A light shield is needed between the lens board of a hand-held stereo viewer and the user's face.

- Lens board rim: 72 mm flat foot, R28.5 sides, crown of about R71.6; 129 mm wide, 73 mm high. The seat is 8.5 mm long and ends at a raised bead on the card side, which is the datum for depth.
- Below the foot lies a flat rail. Two 2 mm screws pass from it into the board, 24 mm each side of centre and 2.5 mm from the bead.
- Eyes sit 45 to 50 mm behind the board. The shield must meet temples and brow and leave the nose free.
- A soft 6 mm binding will be folded over the face edge.
- Room: up to 100 mm deep from the bead.
- No glare inside; light pressure from the face; skin contact at the binding.
- Yearly need: 30,000.

The board's rim is all flats and tangent arcs, so the shield can be a flat blank wrapped round it, with no deep drawing. I use 0.5 mm aluminium 3003-H14: soft enough to bow and roll, and light at the front of the viewer. The inside is painted black against glare.

The face edge is one smooth curve in the flat. It is about 67 mm deep at the temples and 32 at the brow. Underneath, the two ends stop 11 mm each side of centre, and the opening widens toward the face for the nose.

Those ends lie between board and rail, so the rail's screws clamp them. Their holes are 3 mm for 2 mm screws, because the board's girth varies and the holes shift with it. Three 1.4 mm holes, 4 mm from the bead at the crown and both sides, take tacks that hold the sheet down on the rim.

The model, in CadQuery:

```python
"""Hood. The edge that meets the bead lies on z = 0."""

import cadquery as cq
from math import asin, cos, sin

RAIL_SCREW_X, RAIL_SCREW_Y = -6, 24
BOARD_T, FLAT_W, SIDE_R = 13, 72, 28.5
BOARD_H, CROWN_FLAT = 73, 5
BEAD_T = 4.5
CROWN_RUN, CROWN_RISE = (FLAT_W - CROWN_FLAT) / 2, BOARD_H - 2 * SIDE_R
CROWN_R = SIDE_R + (CROWN_RUN**2 + CROWN_RISE**2) / (2 * CROWN_RISE)
CROWN_ANGLE = asin(CROWN_RUN / (CROWN_R - SIDE_R))
HOOD_T, HOOD_X = 0.5, BEAD_T - BOARD_T
FACE_EDGE = [(11, 0), (11.5, 11), (13.5, 19.5), (19, 27.5), (27, 33), (41, 40), (51, 46.5), (59, 54.5),
             (67, 62.5), (77, 66.5), (87, 64.5), (98, 58), (111, 49), (125, 41)]
BROW_DEPTH = 32
TACK_WAY = 95
TACK_DEPTH = 4
TACK_HOLE = 1.4
HOOD_HOLE = 3  # for the rail's screws, with play for the board's girth


def half_oval(out):
    """Half the line round the board's seat for the hood, or one further out, from underside to crown."""
    top, r = HOOD_T + BOARD_H, SIDE_R + out
    return (
        cq.Workplane("XY")
        .moveTo(0, HOOD_T - out)
        .lineTo(FLAT_W / 2, HOOD_T - out)
        .tangentArcPoint(
            (FLAT_W / 2 + r * sin(CROWN_ANGLE), HOOD_T + SIDE_R + r * cos(CROWN_ANGLE)), relative=False
        )
        .tangentArcPoint((CROWN_FLAT / 2, top + out), relative=False)
        .lineTo(0, top + out)
    )


def oval(out=0):
    return half_oval(out).mirrorY()


line = half_oval(HOOD_T / 2).wire().val()
GIRTH = 2 * line.Length()
TACKS = [(way, TACK_DEPTH) for way in (GIRTH - TACK_WAY, GIRTH / 2, TACK_WAY)]
HOOD_SCREWS = [(way, RAIL_SCREW_X - HOOD_X) for way in (RAIL_SCREW_Y, GIRTH - RAIL_SCREW_Y)]


def on_hood(way, depth, out=0):
    """The plane that touches the hood's middle surface at a point of its flat blank, or one further out."""
    side, t = 1 if way < GIRTH / 2 else -1, 1 - abs(1 - 2 * way / GIRTH)
    spot, along = line.positionAt(t), line.tangentAt(t)
    normal = cq.Vector(side * along.y, -along.x, 0)
    origin = cq.Vector(side * spot.x, spot.y, depth) + normal * out
    return cq.Plane(origin, cq.Vector(along.x, side * along.y, 0), normal)


def face_edge():
    """The hood's face edge in the flat."""
    points = [*FACE_EDGE, (GIRTH / 2, BROW_DEPTH), *[(GIRTH - way, depth) for way, depth in reversed(FACE_EDGE)]]
    return cq.Edge.makeSpline([cq.Vector(*p) for p in points])


first, *flat, last = face_edge().positions([k / 160 for k in range(161)])
flat = [first - cq.Vector(0, 1), *flat, last - cq.Vector(0, 1)]
edge = cq.Face.makeRuledSurface(
    *[cq.Edge.makeSpline([on_hood(p.x, p.y, out).origin for p in flat]) for out in (-1, 1)]
)

height = max(p.y for p in flat) + 2
hood = oval(HOOD_T).extrude(height).cut(oval().extrude(height))
hood = hood.split(edge).solids("<Z")
for spots, d in ((TACKS, TACK_HOLE), (HOOD_SCREWS, HOOD_HOLE)):
    for spot in spots:
        hood = hood.cut(cq.Workplane(on_hood(*spot)).circle(d / 2).extrude(HOOD_T, both=True))

result = hood
```
